The robot's supply enters through this housing at the back of its base. Datum: centre of the back face, x lengthwise, z outward.

- Back: sits on a flat iron wall with four M6 threads at 190 × 50 mm. A cable bundle leaves at the centre through an M63 fitting. The wall's earth terminal, at x = 68, must stay reachable from inside.
- Front: a lid 260 × 160 mm at z = 90, holes for M6 at 238 × 138. Its sockets reach in to z = 73.
- End at −x: four M16 × 1.5 fittings at y = ±12 and ±36, z = 52.
- The housing needs an earth terminal of its own, M6, holding nothing else.
- The same raw piece will also house a circuit board on six M3 points: x = −80, 0, 80, y = ±50, z = 20.

Dusty workshop, knocks. 400 a year, and as many for the board.

One raw piece has to serve two uses, 800 a year in all, with bosses and thick spots for threads. That suits a sand casting in A356; a die-casting tool would hardly pay.

The box is open to the front and drafted by 1.1°, so it needs no core. Its walls are 6 mm at the rim and about 9 at the floor. The cavity's corners step inward to leave metal for the lid's M6 threads. Rim and back are milled flat, the rim for a gasket.

The 8 mm floor has a 64 mm hole for the bundle's fitting, four screw holes, and a 30 mm window over the wall's earth terminal. The housing's own terminal is a boss at x = −104 with a bare face 16.6 mm across, the boss's full width under an 18 mm cutter, and an M6 thread that doesn't break through.

The end wall is spot-faced for the four M16 fittings, which leaves them about 5 mm of thread. The six board posts are cast in and stay undrilled here.

The part in build123d (millimetres):

```python
"""Connector box."""

import math
from functools import cache
from typing import NamedTuple
from build123d import *

STOCK = 3  # machining stock on castings
DRAFT = 1.5
PITCH = {3: 0.5, 4: 0.7, 5: 0.8, 6: 1, 8: 1.25, 10: 1.5, 12: 1.75, 16: 2, 20: 2.5, 24: 3}
FINE = {10: 1, 12: 1, 16: 1.5, 22: 1.5, 23: 1, 40: 1.5, 63: 1.5}  # ports and plugs ISO 9974, glands EN 60423, round connectors
CLEAR = {3: 3.4, 4: 4.5, 5: 5.5, 6: 6.6, 8: 9, 10: 11, 12: 13.5, 16: 17.5, 20: 22, 24: 25}
X = Vector(1, 0, 0)
Z = Vector(0, 0, 1)


def spot(at, out=Z, across=None):
    """A place whose z points out of the metal."""
    out = Vector(out).normalized()
    across = Vector(across) if across else Z if abs(out.X) > 0.9 else X
    return Plane(at, across - out * across.dot(out), out).location


def flip(place, height=0):
    """The place so far along its z, looking back."""
    return place * Pos(0, 0, height) * Rot(180, 0, 0)


def corners(place, length, width):
    return [place * Pos(i * length / 2, j * width / 2) for i in (-1, 1) for j in (-1, 1)]


def plan(z):
    return Plane.XY.offset(z)


def oblong(x0, x1, y0, y1, r=0):
    return [(x0, y0, r), (x1, y0, r), (x1, y1, r), (x0, y1, r)]


def centred(length, width, r=0):
    return oblong(-length / 2, length / 2, -width / 2, width / 2, r)


def mirrored(half):
    """A whole outline from its half above the first axis."""
    return half + [(p[0], -p[1], *p[2:]) for p in reversed(half) if p[1]]


def outline(points, plane=Plane.XY):
    """A face through corners (u, v) or (u, v, radius)."""
    ends = []
    for before, here, after in zip(points[-1:] + points[:-1], points, points[1:] + points[:1]):
        p, r = Vector(here[:2]), here[2] if len(here) > 2 else 0
        a, b = (Vector(before[:2]) - p).normalized(), (Vector(after[:2]) - p).normalized()
        half = math.radians(a.get_angle(b)) / 2
        ends.append((p + a * r / math.tan(half), p + (a + b).normalized() * (r / math.sin(half) - r), p + b * r / math.tan(half)) if r else (p,))
    edges = []
    for here, after in zip(ends, ends[1:] + ends[:1]):
        if len(here) > 1:
            edges.append(Edge.make_three_point_arc(*here))
        if (after[0] - here[-1]).length > 1e-6:
            edges.append(Edge.make_line(here[-1], after[0]))
    return plane * Face(Wire(edges))


def inset(points, by):
    """An anticlockwise outline moved inward."""
    moved = []
    for before, here, after in zip(points[-1:] + points[:-1], points, points[1:] + points[:1]):
        p, r = Vector(here[:2]), here[2] if len(here) > 2 else 0
        a, b = Z.cross(p - Vector(before[:2])).normalized(), Z.cross(Vector(after[:2]) - p).normalized()
        q = p + (a + b) * by / (1 + a.dot(b))
        moved.append((q.X, q.Y, r and max(r - by * math.copysign(1, a.cross(b).Z), 2)))
    return moved


def drafted(points, plane, height, mode=Mode.ADD, draft=DRAFT):
    """An outline drawn out from its plane, narrowing by the draft."""
    loft([outline(points, plane), outline(inset(points, abs(height) * math.tan(math.radians(draft))), plane.offset(height))], ruled=True, mode=mode)


def spun(points, place=Location(), mode=Mode.ADD):
    """A profile of (radius, height[, corner radius]) revolved about the place's z."""
    revolve(outline(points, Plane(place * Rot(90, 0, 0))), Axis(place.position, Plane(place).z_dir), mode=mode)


class Cut(NamedTuple):
    """A machined feature, from `above` over its place to `depth` under it."""
    kind: str
    place: Location
    d: float
    depth: float
    above: float = 0
    inner: float = 0  # a seat's or face's middle that is empty already; a flat's length
    lead: float = 0
    pitch: float = 0
    cone: int = 90  # the lead-in's included angle
    points: tuple = ()  # a window's outline, a channel's middle line


def drilled(places, d, depth, above=0):
    return [Cut("drill", p, d, depth, above) for p in places]


def tapped(places, d, depth):
    return [Cut("tap", p, d, depth, pitch=PITCH[d]) for p in places]


def ported(places, d, depth):
    """A fine thread for a plug, gland or gauge."""
    return [Cut("tap", p, d, depth, pitch=FINE[d]) for p in places]


def earth_point(place, face):
    return sunk([place], face) + tapped([place], 6, 12)


def sunk(places, d, depth=0, above=STOCK, inner=0, lead=0):
    """A counterbore, spot face or round face."""
    return [Cut("pocket", p, d, depth, above, inner, lead) for p in places]


def flat(place, length, width, above=STOCK):
    """A face milled right across."""
    return [Cut("flat", place, width, 0, above, length)]


def cutter(cut):
    """The room that a feature takes."""
    r, top, low = cut.d / 2, cut.above, -cut.depth
    if cut.kind in ("flat", "keyseat"):
        shape = outline(centred(cut.inner, cut.d, r if cut.kind == "keyseat" else 0), plan(low))
        return cut.place * Solid.extrude(shape, Z * (top - low))
    if cut.points:
        line = list(cut.points)
        shape = outline(line, plan(low)) if cut.kind == "window" else outline(inset(line, -r), plan(low)) - outline(inset(line, r), plan(low))
        return cut.place * Solid.extrude(shape.face(), Z * (top - low))
    points = [(0, top), (r, top)]
    if cut.lead:
        slope = math.tan(math.radians(cut.cone / 2))
        points = [(0, top), (r + cut.lead + top * slope, top), (r, -cut.lead / slope)]
    points.append((r, low))
    if cut.kind == "tap":
        r, low = r - cut.pitch / 2, low - 3 * cut.pitch
        points += [(r, -cut.depth), (r, low)]
    if cut.kind == "ream":
        r -= 0.125
        points.append((r, low))
    points.append((0, low if cut.kind in ("seat", "pocket", "groove") else low - 0.6 * r))
    return cut.place * Solid.revolve(outline(points, Plane.XZ), 360, Axis.Z)


def machine(cuts):
    for kinds in (("flat",), ("pocket", "window"), ("seat", "keyseat", "channel"), ("drill", "ream", "groove"), ("tap",)):
        if rooms := [cutter(c) for c in cuts if c.kind in kinds]:
            add(rooms, mode=Mode.SUBTRACT)


BOX_L = 260
BOX_W = 160
BOX_H = 90
BOX_FLOOR = 8
BOX_FEET = (190, 50)
BASE_EARTH = Pos(68, 0) * Rot(0, 0, 180)
BOX_EARTH = Pos(-104, 0, 20)
LID_SCREWS = corners(Pos(0, 0, BOX_H), BOX_L - 22, BOX_W - 22)
LID_OUTLINE = centred(BOX_L, BOX_W, 12)
BOX_ROOM = mirrored([(124, 58, 3), (108, 58, 8), (108, 74, 3), (-108, 74, 3), (-108, 58, 8), (-124, 58, 3)])
CONDUIT_THREAD = 63
BOARD_Z = 20
BOARD_HOLES = [(u, v) for u in (-80, 0, 80) for v in (-50, 50)]
BOARD_SCREWS = [Pos(u, v, BOARD_Z) for u, v in BOARD_HOLES]
GLAND_PITCH = 24
GLAND_Z = 52
FLOOR_SCREWS = corners(Pos(0, 0, BOX_FLOOR), *BOX_FEET)
TOOL_GLANDS = [spot((1.5 - BOX_L / 2, k * GLAND_PITCH / 2, GLAND_Z), -X) for k in (-3, -1, 1, 3)]
BOX_CUTS = (flat(Pos(0, 0, BOX_H), BOX_L + 10, BOX_W + 10) + tapped(LID_SCREWS, 6, 14) + flat(flip(Location()), BOX_L + 10, BOX_W + 10)
            + drilled([flip(p, -BOX_FLOOR) for p in FLOOR_SCREWS], CLEAR[6], BOX_FLOOR + 1))
CONNECTOR_BOX_CUTS = (BOX_CUTS + sunk([flip(Location())], CONDUIT_THREAD + 1, BOX_FLOOR + 1, 0) + sunk(TOOL_GLANDS, 23.5) + ported(TOOL_GLANDS, 16, 11)
                      + sunk([flip(BASE_EARTH)], 30, BOX_FLOOR + 1, 0) + earth_point(BOX_EARTH, 18))


@cache
def box_casting():
    with BuildPart() as part:
        drafted(inset(LID_OUTLINE, -1.8), plan(-STOCK), BOX_H + 2 * STOCK, draft=1.1)
        drafted(BOX_ROOM, plan(BOX_H + STOCK), BOX_FLOOR - BOX_H - STOCK, Mode.SUBTRACT, 1.1)
        for place in BOARD_SCREWS:
            spun([(0, 0), (4, 0), (6, BOX_FLOOR - BOARD_Z), (0, BOX_FLOOR - BOARD_Z)], place)
        spun([(0, 2), (8, 2), (10, BOX_FLOOR - BOARD_Z), (0, BOX_FLOOR - BOARD_Z)], BOX_EARTH)
    return part.part


with BuildPart() as part:
    add(box_casting())
    machine(CONNECTOR_BOX_CUTS)

result = part.part
```
